- This ring is the last buffer at the front of an electric cylinder. It catches the piston if the drive fails to stop in time.
- It sits in the rear of the front cap, in a bore of 56 mm, 6.5 mm deep. At the floor the bore has a groove of 56.8 mm, 1.3 mm wide. The floor is open inside 44 mm.
- The piston's flat face, 62.2 mm across, comes on from behind. Its 42 mm nose passes through the ring and must not be gripped.
- From the end of the stroke to metal contact there are 11 mm; the first 8 must stay free.
- It must stay in place without glue or screws.
- Load: 3,002 N pressed on, and impacts at up to 500 mm/s.
- Light grease, dry air. 400 a year.

The piston may be touched only in the last 3 mm, so the ring is 9.5 mm long: 6.5 in its seat and 3 standing out. Polyurethane takes that squash, about a third of the length, and springs back.

The bore is 49 mm. The ring's 572 mm² section then carries 3,002 N at 5.2 MPa. Squashed by 3 mm at constant volume, and held by its seat outside, it closes to about 45.5 mm on average. The middle bulges further than the ends, which friction holds: to about 43.8 mm if they stick fast. That still leaves the 42 mm nose 0.9 mm a side. A bore of 47 mm would close to about 42.3 mm on average, only 0.15 mm a side from the nose, and to about 40 mm in the middle, where it could grip.

A barb of 56.6 mm at the inner end snaps into the groove. A 0.9 mm ramp starts it into the bore, and the body behind is 55.94 mm for an easy fit. All of this is one turned contour, so no mould is needed for 400 rings.

The model, in CadQuery:

```python
"""Front stop ring 75."""

import cadquery as cq

SMALL_EDGE = 0.3
PILOT_PLAY = 0.06  # off every spigot's diameter
FRONT_SQUASH = 3  # the polyurethane stop rings give a third of their length before metal meets metal
FRONT_RING_SEAT = 6.5
BARB, BARB_RAMP, BARB_LENGTH = 0.3, 0.9, 1.2  # of stop rings and plugs

front_ring, front_ring_bore = 56, 49  # frame 75's ring, fully squashed, bulges inward to about 43.8, clear of the piston's nose

length = FRONT_RING_SEAT + FRONT_SQUASH
body, barb = front_ring - PILOT_PLAY, front_ring + 2 * BARB

# A ring that snaps into its seat; z = 0 bears on the seat's floor
ring = (
    cq.Workplane("XZ")
    .polyline([
        (front_ring_bore / 2, 0),
        ((front_ring - BARB) / 2, 0),
        (barb / 2, BARB_RAMP),
        (barb / 2, BARB_LENGTH),
        (body / 2, BARB_LENGTH),
        (body / 2, length),
        (front_ring_bore / 2, length),
    ])
    .close()
    .revolve(360, (0, 0), (0, 1))
)
ring = ring.faces(">Z").edges().chamfer(SMALL_EDGE)
ring = ring.faces("<Z").edges(cq.selectors.RadiusNthSelector(0)).chamfer(SMALL_EDGE)

result = ring
```
